This contact joins the connector's earth to the vehicle in a CCS charging inlet. Datum: the housing's rear face, z toward the connector; mm.

1. The connector needs a 2.8 pin with its tip at z = 38. The AC tips end at 37, and earth must meet first.
2. Housing: a 4.6 hole from z = 0 to 10, to be sealed against water from the front.
3. A silicone gasket with a 5.4 hole fills z = 0 to -2.4 and presses rearward.
4. A plastic retainer has a pocket 12.9 across from z = -2.4 to -4.4. Its floor is a ledge from 9.9 across outward, a sixth of it cut away. The tube behind is at least 9.6 wide, to z = -20.4.
5. Lead: 25 mm², jacket 8.9, crimped together with a thin resistor lead.
6. A push of 100 N, or the connector's withdrawal, must not shift it.
7. It carries more than signal current only in a fault. It leaves rearward with its lead.
8. Outdoors, -30 to +50 °C; 20,000 a year.

From the front, the pin is sized by the connector, then by a seal, a stop and a crimp. Brass C260 conducts well enough for fault current and is ductile enough to form. Cold forming makes collar and hollow barrel from wire; turning the 2.8 mm nose from 12.6 mm bar would waste most of the metal. The groove is turned, and silver over nickel keeps the contact surface clean.

- **Push:** the 12.6 mm collar rests on about 40 mm² of ledge: 100 / 40 = 2.5 MPa.
- **Withdrawal:** a 6 mm shoulder ends 0.1 mm short of the housing and stops there. It also stretches the gasket's 5.4 mm hole.
- **Seal:** a groove 3 mm across takes a 1 mm O-ring. The 4.6 mm hole leaves it 0.8 mm, a 20% squeeze.
- **Crimp:** the 7 mm bore has 38 mm² for 25 mm² of copper and the resistor lead. The barrel must be annealed before plating, or it may crack.
- **Limit:** the nose has only 6.2 mm², so the fuses of both vehicle and charger must suit the pin.

CAD program (OpenSCAD, mm):

```openscad
// Earth pin. Origin on the collar's front face, 2.4 behind the housing's rear face; z toward the connector.
// DC_FLOOR, DECK and EARTH_TIP count from the front end of the housing's hole.

$fn = 96;

PLAY = 0.2;
FLANGE_T = 4;
EARTH_D = 2.8;
EARTH_TIP = 28;
DC_FLOOR = -6;
DECK = DC_FLOOR - FLANGE_T;  // the housing's face under the gasket
GASKET_GAP = 2.4;

// Earth tail
RING = 3;
CORD = 1;
SHOULDER = 6;
COLLAR = 12.6;
COLLAR_T = 2;
BARREL = 9;
LENGTH = 15;
BORE = 7;
DEPTH = 12;

SQUEEZE = 0.2;
LEAD_IN = 0.4;
BREAK = 0.2;
DRILL_POINT = 140;
eps = 0.01;

seat_bore = RING + 2 * CORD * (1 - SQUEEZE);
seat_diameter = seat_bore - PLAY;
ring_groove = [for (side = [-1, 1]) GASKET_GAP + FLANGE_T / 2 + side * 0.7 * CORD];
// The chamfer that leads the strands into a barrel.
funnel = round((BARREL - BORE) / 6 * 10) / 10;
root = GASKET_GAP - DECK;

// A solid of revolution about z from (radius, z) points.
module turned(points) {
    rotate_extrude() polygon(points);
}

// Round, as it is before it is crimped on its lead
function barrel_profile() =
    let (barrel = BARREL / 2, bore = BORE / 2, collar = COLLAR / 2, end = -LENGTH, bottom = end + DEPTH)
    [
        [0, bottom + bore / tan(DRILL_POINT / 2)],
        [bore, bottom],
        [bore, end + funnel],
        [bore + funnel, end],
        [barrel - BREAK, end],
        [barrel, end + BREAK],
        [barrel, -COLLAR_T],
        [collar, -COLLAR_T]
    ];

// The gasket presses the collar back on its ledge, so that nothing floats;
// the shoulder meets the housing when a connector is pulled.
function seat_profile() =
    let (shoulder = SHOULDER / 2, seat = seat_diameter / 2, stop = GASKET_GAP - PLAY / 2)
    [
        [COLLAR / 2, 0],
        [shoulder, 0],
        [shoulder, stop - BREAK],
        [shoulder - BREAK, stop],
        [seat, stop],
        [seat, root - LEAD_IN],
        [seat - LEAD_IN / 2, root]
    ];

function pin_nose(d, tip) = [
    [d / 2, root],
    [d / 2, root + tip - d / 3],
    [d / 3, root + tip],
    [0, root + tip]
];

module earth_pin() {
    seat = seat_diameter / 2;
    groove = RING / 2;
    low = ring_groove[0];
    high = ring_groove[1];

    difference() {
        turned(concat(barrel_profile(), seat_profile(), pin_nose(EARTH_D, EARTH_TIP)));
        turned([[groove, low], [seat + eps, low], [seat + eps, high], [groove, high]]);
    }
}

earth_pin();
```
